Fill the gap in front of the pyramid on top of a prosthetic knee, so that the knee has a smooth front edge and clothes don't catch. Take the point where the pyramid's axis meets the head's flat top as datum, with x forward.

- The head has two 3 mm holes, 6 mm deep, at x = 29.5 mm, 6 mm either side of the middle.
- The frame's upper edge lies 0.5 mm below the datum and runs forward to about x = 48 mm. The head can turn 3 degrees past straight, front edge down, with its axis 21 mm below the datum. The cap must not touch the frame.
- A receiver of 42 mm diameter sits behind the cap and tilts 7 degrees any way. Its rim then reaches 23.3 mm from the centre line.
- It carries no load but knocks. Sun, rain and sweat.
- 6,000 a year.

Nothing rests on this cap, so its shape comes from two moving neighbours. It is moulded in ASA, which stands sunlight, as a hollow shell with a 1.8 mm wall, 1.3 mm round the dish.

The lower edge rises 3 degrees toward the front. At the front, 46 mm forward, that is 2.41 mm, and with the 0.5 mm step to the frame it makes 2.91 mm. Three degrees past straight lowers the edge by 46 × sin 3° + 23.4 × (1 − cos 3°) = 2.44 mm, which leaves 0.47 mm. A rise of 2.5 degrees would leave only 0.07 mm, less than moulding and gluing can hold, and the cap might touch the frame. A level edge would hit the frame.

Round the pyramid the cap has a dish of 24 mm radius that opens upward by 3 degrees, outside the tilted receiver's 23.3 mm. Behind, it ends in a 45 degree slope.

Two 2.85 mm pegs enter the head's holes with room for adhesive. Their 3.6 mm shoulders stand on the head and hold the shell at its height.

The part in CadQuery (millimetres):

```python
"""Head cap. Origin on the knee axis, 21 mm below the datum on the head's top; x forward, z up."""

import math
import cadquery as cq

SIDES = (1, -1)
HEAD_TOP = 21
HEAD_CAP_WALL, HEAD_CAP_BACK, HEAD_CAP_DISH_R = 1.8, 9, 24  # the dish lets a socket's receiver tilt 7 degrees
HEAD_CAP_RISE = 3  # degrees: rise of its lower edge toward the front, for when the head turns past straight
HEAD_CAP_ROWS = [(z, front, -20, half) for z, front, half in ((HEAD_TOP, 46.5, 29.5), (23, 46.1, 29.2), (27, 43, 27), (29.5, 37.5, 23), (31, 29, 16))]
HEAD_CAP_PEG, PEG_D, PEG_LONG = (29.5, 6), 3, 5


def peg(at, d, length, draft):
    """A round bar upward from a point; with draft it narrows as it goes."""
    return cq.Solid.makeCone(d / 2, d / 2 - length * math.tan(math.radians(draft)), length, cq.Vector(*at))


def blend(rows, knots, s):
    """The row at s, on smooth curves through the rows that never overshoot them."""
    rates = [[(v - u) / (t1 - t0) for u, v in zip(a, b)] for a, b, t0, t1 in zip(rows, rows[1:], knots, knots[1:])]
    slopes = [rates[0], *([2 * p * q / (p + q) if p * q > 0 else 0 for p, q in zip(a, b)] for a, b in zip(rates, rates[1:])), rates[-1]]
    k = min(max(sum(t <= s for t in knots) - 1, 0), len(rows) - 2)
    h = knots[k + 1] - knots[k]
    t = (s - knots[k]) / h
    return [(1 + 2 * t) * (1 - t) ** 2 * a + t * (1 - t) ** 2 * h * p + t * t * (3 - 2 * t) * b + t * t * (t - 1) * h * q for a, b, p, q in zip(rows[k], rows[k + 1], slopes[k], slopes[k + 1])]


def even(rows, count):
    """So many rows in all."""
    knots = [0]
    for a, b in zip(rows, rows[1:]):
        knots.append(knots[-1] + math.sqrt(math.hypot(b[0] - a[0], max(abs(b[1] - a[1]), abs(b[2] - a[2])))))
    return [blend(rows, knots, knots[-1] * k / (count - 1)) for k in range(count)]


def oval(angle, fullness):
    """A point of the unit superellipse: fullness 2 is a circle, 7 nearly a square."""
    c, s = math.cos(math.radians(angle)), math.sin(math.radians(angle))
    size = (abs(c) ** fullness + abs(s) ** fullness) ** (-1 / fullness)
    return c * size, s * size


def shin_ring(z, front, rear, half, points=32):
    ring = []
    for angle in (360 * k / points - 180 for k in range(points)):
        reach = front if abs(angle) <= 90 else -rear
        u, v = oval(angle, 3)
        ring.append(cq.Vector(reach * u, half * v, z))
    return ring


def hoop(ring):
    """A smooth closed curve through the points, as edges of eight steps each."""
    n = len(ring)
    way = lambda k: ((ring[(k + 1) % n] - ring[(k - 1) % n]) * 8 - (ring[(k + 2) % n] - ring[(k - 2) % n])) * (1 / 12)
    ends = range(4, n + 5, 8)
    return cq.Wire.assembleEdges([
        cq.Edge.makeSpline([ring[k % n] for k in range(a, b + 1)], tangents=[way(a), way(b)], parameters=list(range(b - a + 1)), scale=False)
        for a, b in zip(ends, ends[1:])
    ])


def skin(rows, ring, count, inset=0, bottom=None):
    """A smooth solid through level rows; with inset, the one that lies so far inside it, from bottom up."""
    rings = [ring(*row) for row in even(rows, count)]
    if inset:
        inward = lambda i, k: (rings[min(i + 1, count - 1)][k] - rings[max(i - 1, 0)][k]).cross(rings[i][(k + 1) % len(rings[i])] - rings[i][k - 1]).normalized()
        rings = [[p + inward(i, k) * inset for k, p in enumerate(points)] for i, points in enumerate(rings)]
    for end, level in ((0, bottom), (-1, None)):
        level = sum(p.z for p in rings[end]) / len(rings[end]) if level is None else level
        rings[end] = [cq.Vector(p.x, p.y, level) for p in rings[end]]
    return cq.Solid.makeLoft([hoop(points) for points in rings])


def head_cap_room(inset=0):
    """The head cap as a solid, with a dish for the receiver and a sloping back; with inset, what lies so far inside it, but only 0.7 of that from the dish."""
    body = skin(HEAD_CAP_ROWS, shin_ring, 7, inset, bottom=HEAD_TOP - inset / 2)
    dish = peg((0, 0, HEAD_TOP - 2), 2 * (HEAD_CAP_DISH_R + 0.7 * inset), 14, -3)
    back = HEAD_CAP_BACK + 1.4 * inset
    slope = (
        cq.Workplane("XZ")
        .polyline([(back - 2, HEAD_TOP - 2), (back + 12, HEAD_TOP + 12), (-40, HEAD_TOP + 12), (-40, HEAD_TOP - 2)])
        .close()
        .extrude(100, both=True)
    )
    return cq.Workplane(obj=body).cut(dish).cut(slope)


def under_head_cap():
    """All that lies below the cap's rising lower edge."""
    return (
        cq.Workplane("XY", origin=(0, 0, -99))
        .box(198, 198, 99, centered=(True, True, False))
        .rotate((0, 0, 0), (0, 1, 0), -HEAD_CAP_RISE)
        .translate((0, 0, HEAD_TOP))
    )


cap = head_cap_room().cut(head_cap_room(HEAD_CAP_WALL)).cut(under_head_cap())
for side in SIDES:
    x, y = HEAD_CAP_PEG[0], side * HEAD_CAP_PEG[1]
    cap = cap.union(peg((x, y, HEAD_TOP - PEG_LONG), PEG_D - 0.15, PEG_LONG, -0.6))
    cap = cap.union(peg((x, y, HEAD_TOP), PEG_D + 0.6, 9, -0.6))  # its shoulder stands on the head

result = cap
```
